Please design the holder for a robot's depth camera, which looks out under its face display.

Datum: x back, y right, z up from the floor; the robot faces -x.

The camera weighs 75 g and measures 90 mm across, 25 deep and 25 high. The middle of its underside belongs at (-263, 0, 554), with the view dipped 20 degrees. Two M3 threads, 5 mm deep, are in that underside, 22.5 mm either side of the middle.

The display's stand is a sheet that leans back 19 degrees from upright. Its front face has two 4.8 mm holes for M4 screws from behind, at (-172.6, ±20, 532). The display hangs on the same face, and its lowest rear corner is at x = -172, z = 565; stay under it.

Driving shakes the robot a little, and the picture should stay within a quarter of a degree under the camera's own weight. The yearly number is 50.

The camera sits about 90 mm ahead of its support with the display in between, so the holder has to reach forward under the display. One strip of 2 mm 5052 aluminium with two bends does it. It is laser cut and bent on the brake.

From the stand it turns forward and runs level at z = 558.5, about 5 mm under the display's corner. Its front end then dips 20 degrees and forms the camera's seat.

The strip is 62 mm wide, which leaves 6.8 mm beside each hole for the camera's screws. As a cantilever of 98 mm with 41 mm4 of section, it tilts by 0.74 x 98^2 / (2 x 70,000 x 41) = 0.0012 rad under the camera, or 0.07 degrees. The leg between the stand's screws and the bend adds about 0.04.

The stand's screws come from behind, so the strip has two M4 press nuts. The camera's screws enter from below through 3.4 mm holes.

The model, in CadQuery:

```python
"""Camera bracket."""

from math import cos, radians, sin, tan
import cadquery as cq

CLEAR = {3: 3.4, 4: 4.5, 5: 5.5, 6: 6.6, 8: 9.0}
CLINCH = {4: (5.4, 7.9), 5: (6.4, 8.7)}  # shank and body


def both_sides(*points):
    return [(x, side * y) for x, y in points for side in (-1, 1)]


SHEET, BEND_R = 2, 3
DISPLAY = (428, 278, 22)
DISPLAY_AT = (-138, 0, 700)
DISPLAY_LEAN = 19
CAMERA_AT = (-263, 0, 554)
CAMERA_DIP = 20


def bent_strip(plane, path, thickness, width, radius=BEND_R):
    """Sheet bent along a path through the middle of its thickness."""
    points = [cq.Vector(x, y, 0) for x, y in path]
    lefts = [cq.Vector(0, 0, 1).cross(b - a).normalized() for a, b in zip(points, points[1:])]
    mitres = [(a + b) * (thickness / 2 / (1 + a.dot(b))) for a, b in zip([lefts[0], *lefts], [*lefts, lefts[-1]])]
    outline = [p - m for p, m in zip(points, mitres)] + [p + m for p, m in zip(points, mitres)][::-1]
    strip = cq.Workplane(plane).polyline([(p.x, p.y) for p in outline]).close().extrude(width / 2, both=True)
    for point, mitre, before, after in zip(points[1:], mitres[1:], lefts, lefts[1:]):
        inward = mitre if before.cross(after).z > 0 else mitre * -1
        for corner, r in ((point + inward, radius), (point - inward, radius + thickness)):
            spot = plane.toWorldCoords((corner.x, corner.y, 0)).toTuple()
            strip = strip.edges(cq.selectors.NearestToPointSelector(spot)).fillet(r)
    return strip


SCREEN = cq.Plane(DISPLAY_AT, xDir=(0, -1, 0), normal=(-cos(radians(DISPLAY_LEAN)), 0, sin(radians(DISPLAY_LEAN))))


def behind_screen(depth, z):
    return (DISPLAY_AT[0] - depth / cos(radians(DISPLAY_LEAN)) + (z - DISPLAY_AT[2]) * tan(radians(DISPLAY_LEAN)), z)


def side_view(*places):
    return [(place.x, place.z) for place in places]


CAMERA = cq.Plane(
    CAMERA_AT,
    xDir=(cos(radians(CAMERA_DIP)), 0, sin(radians(CAMERA_DIP))),
    normal=(-sin(radians(CAMERA_DIP)), 0, cos(radians(CAMERA_DIP))),
)
CAMERA_SHELF = side_view(*[CAMERA.toWorldCoords((x, 0, -SHEET / 2)) for x in (-12, 16)])
CAMERA_BRACKET = [
    *CAMERA_SHELF,
    behind_screen(SHEET / 2 - DISPLAY[2], CAMERA_SHELF[1][1]),
    behind_screen(SHEET / 2 - DISPLAY[2], 522),
]
BRACKET_HOLES, CAMERA_HOLES = [(-20, -170), (20, -170)], both_sides((0, 22.5))

clinch_holes = (
    cq.Workplane(SCREEN)
    .workplane(offset=SHEET - DISPLAY[2])
    .pushPoints(BRACKET_HOLES)
    .circle(CLINCH[4][0] / 2)
    .extrude(-SHEET)
)
camera_holes = cq.Workplane(CAMERA).pushPoints(CAMERA_HOLES).circle(CLEAR[3] / 2).extrude(-SHEET)

bracket = bent_strip(cq.Plane.named("XZ"), CAMERA_BRACKET, SHEET, 62).cut(clinch_holes).cut(camera_holes)

result = bracket
```
